One piece must hold a pedal actuator's output housing, reducer and end stops on a base. Datum, mm: axis 46 above the base; x along it, rearwards positive.

- Base: M5 screws from below at x 95.5 and 111.5, y ±13; 4 mm dowels at x 103.5, y ±19.5.
- Housing, from the front: 61.98 pilot, end face at x 100.1, M4 threads on a 54 circle, 20 degrees either side of top and bottom; 4 mm dowel at the bottom. A 3 mm cable leaves its crown. Its rear bearing, 37 outside, ends at x 100: keep it in by the outer ring, beyond 34 across, with 0.1 of play.
- Reducer: face at x 117.5, pilot 28 x 2, M4 threads on a 35 circle at 45 degrees.
- Shaft: 27 thick; a bar across it, 8 wide and 46 long with 3 mm fillets at its roots, x 101 to 108, level at mid travel. Stop it at 45 degrees each way, softly first.

Loads: 31 N m into the stops; a 1,000 N foot on the crown. Coupling between: 26 across. 200 a year.

Housing and reducer must share an axis, so both pilots, the stops and the sole are milled in one set-up, from a 6061-T6 block; two more finish it.

The wall is 20.5 mm thick with a round head of 33 mm radius. A pocket inside it lets the bar swing, and the two sectors left standing are the stops. Their front faces also keep the bearing in; inside 34 mm they are cut back 0.5 mm, so that they touch its outer ring only. Both ends of the bar meet them at once, so the shaft feels only a couple. At 31 N m each takes about 945 N on some 20 mm² inside its buffer, or 47 MPa.

Four 5.7 mm holes hold 6 mm polyurethane buffers, which stand 1.2 mm proud and touch 3.5 degrees earlier. Behind the pocket a 4.5 mm web takes the reducer's screws.

The foot is 48 mm wide. The 31 N m pulls the far pair of M5 screws with about 31 / 0.037 = 840 N. One foot dowel has a round hole and the other a slot, so they don't fight. A notch in the crown, 6 mm wide, passes the cable.

The part in CadQuery (millimetres):

```python
"""Drive bracket. z is the brief's x, x is its y, and y points up from the axis."""

import math
import cadquery as cq

AXIS_Z = 56
SWING = 45
PITCH = {2.5: 0.45, 3: 0.5, 4: 0.7, 5: 0.8}
CLEAR = {2.5: 2.9, 3: 3.4, 4: 4.5, 5: 5.5}
LEAD = 0.4  # lead-in of bores, spigots and shaft ends
FIT_PLAY = 0.02
REAM_STOCK = 0.2
POINT = math.tan(math.radians(31))  # height of a drill's point over its radius
PLATE_T = 10
FOOT_SCREWS = [(x, y) for x in (95.5, 111.5) for y in (-13, 13)]  # M5
FOOT_DOWELS = [(103.5, -19.5), (103.5, 19.5)]
DOWEL_D = 4
BEARING_W = 7
BEARING_XS = (75, 93)
SHOULDER_X, END_FLOAT = BEARING_XS[1] + BEARING_W, 0.1
WING_X0 = 101
WING_X1 = 108
WING_W = 8
POCKET_R, POCKET_CORNER, SECTOR_R, SECTOR_RELIEF = 26, 3, 15.5, 0.5
BUFFER_D, BUFFER_HOLE, BUFFER_L, BUFFER_AT, BUFFER_PROUD = 6, 5.7, 6, 20, 1.2
HOUSING_X1 = SHOULDER_X + END_FLOAT
HOUSING_FLANGE_D = 62
HOUSING_PCD = 54
HOUSING_SCREW_ANGLE = 70
ABUTMENT_D = 34
CHANNEL_W, CHANNEL_FLOOR = 6, 23.4  # notch for the cable: its width, and its floor's height over the axis
FOOT_X0, WALL_X0, POCKET_X1, WALL_X1 = 90, 97, 113, 117.5
FOOT_W, FOOT_H, WALL_R, FOOT_R = 48, 12, 33, 7
FOOT_TAP_DEEP, FOOT_DRILL_DEEP, FOOT_DOWEL_DEEP = 8.7, 10, 7
DOWEL_SLOT_TRAVEL, DOWEL_SLOT_DEEP = 1, 5  # a pilot or a round hole locates, and the slotted dowel only clocks
REDUCER_PCD = 35
PILOT_D = 28


def polar(r, degrees):
    return r * math.cos(math.radians(degrees)), r * math.sin(math.radians(degrees))


def turned(outline):
    """A solid of revolution about z, from (diameter, z) round its half section."""
    return cq.Workplane("XZ").polyline([(d / 2, z) for d, z in outline]).close().revolve(360, (0, 0, 0), (0, 1, 0))


def blind_hole(d, deep, drill, drill_deep):
    """A tapped or reamed hole down from z = 0, with its drill's further depth and point."""
    return turned([(0, 0), (d, 0), (d, -deep), (drill, -deep), (drill, -drill_deep), (0, -drill_deep - drill / 2 * POINT)])


HOUSING_SCREWS = [polar(HOUSING_PCD / 2, angle + side * HOUSING_SCREW_ANGLE) for angle in (0, 180) for side in (-1, 1)]
HOUSING_DOWEL = (0, -HOUSING_PCD / 2)
REDUCER_SCREWS = [polar(REDUCER_PCD / 2, angle) for angle in range(45, 360, 90)]

sole = PLATE_T - AXIS_Z
seat = cq.Workplane("XY", origin=(0, 0, HOUSING_X1))


def bracket_wall():
    """Seen along the axis, about the axis: a round head on a foot."""
    base = cq.Workplane("XY", origin=(0, 0, WALL_X0))
    thick = WALL_X1 - WALL_X0
    return (
        base.circle(WALL_R).extrude(thick)
        .union(base.center(0, sole / 2).rect(FOOT_W, -sole).extrude(thick))
        .edges("|Z").filter(lambda edge: sole + 1 < edge.Center().y < -1)
        .fillet(FOOT_R)
        .cut(base.center(0, WALL_R).slot2D(2 * (WALL_R - CHANNEL_FLOOR), CHANNEL_W, 90).extrude(thick))
    )


def stop_pocket(corner=POCKET_CORNER):
    """The room that the wings sweep; the sector above it and the one below are the stops."""
    apex = WING_W / 2 / math.cos(math.radians(SWING))
    deep = POCKET_X1 - HOUSING_X1
    x, y = polar(2 * POCKET_R, SWING)
    pocket = seat.circle(POCKET_R).extrude(deep)
    for side in (-1, 1):
        sector = [(0, side * apex), (side * x, side * (apex + y)), (-side * x, side * (apex + y))]
        pocket = pocket.cut(seat.polyline(sector).close().extrude(deep))
    return (
        pocket.edges("|Z").filter(lambda edge: abs(edge.Center().y) > SECTOR_R)
        .fillet(corner)
        .union(seat.circle(SECTOR_R).extrude(deep))
    )


BUFFER_X1 = WING_X1 - (WING_X1 - WING_X0 - BUFFER_L) / 2
BUFFER_SEAT = cq.Vector(*polar(BUFFER_AT, SWING)) + cq.Vector(*polar((WING_W + BUFFER_D) / 2 - BUFFER_PROUD, SWING + 90))
BUFFERS = [(x * BUFFER_SEAT.x, y * BUFFER_SEAT.y) for x, y in ((1, 1), (-1, -1), (-1, 1), (1, -1))]


def dowel_slot(plane, at, turn, deep):
    width = DOWEL_D + FIT_PLAY
    return plane.pushPoints([at]).slot2D(DOWEL_SLOT_TRAVEL + width, width, turn).extrude(deep)


foot = cq.Workplane("XY").box(FOOT_W, FOOT_H, WALL_X0 - FOOT_X0, centered=(True, False, False)).translate((0, sole, FOOT_X0))
bore = turned([(0, WALL_X0), (HOUSING_FLANGE_D + 2 * LEAD, WALL_X0), (HOUSING_FLANGE_D, WALL_X0 + LEAD), (HOUSING_FLANGE_D, HOUSING_X1),
               (ABUTMENT_D, HOUSING_X1), (ABUTMENT_D, HOUSING_X1 + SECTOR_RELIEF), (PILOT_D, HOUSING_X1 + SECTOR_RELIEF),
               (PILOT_D, WALL_X1 - LEAD), (PILOT_D + 2 * LEAD, WALL_X1), (0, WALL_X1)])
bracket = (
    bracket_wall()
    .union(foot)
    .cut(bore)
    .cut(stop_pocket())
    .cut(seat.pushPoints(BUFFERS).circle(BUFFER_HOLE / 2).extrude(BUFFER_X1 - HOUSING_X1))
    .cut(seat.pushPoints(REDUCER_SCREWS + HOUSING_SCREWS).circle(CLEAR[4] / 2).extrude(WALL_X1 - HOUSING_X1))
    .cut(dowel_slot(seat, HOUSING_DOWEL, 90, DOWEL_SLOT_DEEP))
)

screw_hole = blind_hole(5, FOOT_TAP_DEEP, 5 - PITCH[5], FOOT_DRILL_DEEP).rotate((0, 0, 0), (1, 0, 0), 90)
for x, y in FOOT_SCREWS:
    bracket = bracket.cut(screw_hole.translate((y, sole, x)))

(x, y), slotted = FOOT_DOWELS
dowel_hole = blind_hole(DOWEL_D + FIT_PLAY, FOOT_DOWEL_DEEP, DOWEL_D - REAM_STOCK, FOOT_DOWEL_DEEP + 1).rotate((0, 0, 0), (1, 0, 0), 90)
bracket = bracket.cut(dowel_hole.translate((y, sole, x)))
bracket = bracket.cut(dowel_slot(cq.Workplane("ZX", origin=(0, sole, 0)), slotted, 90, FOOT_DOWEL_DEEP))

result = bracket
```
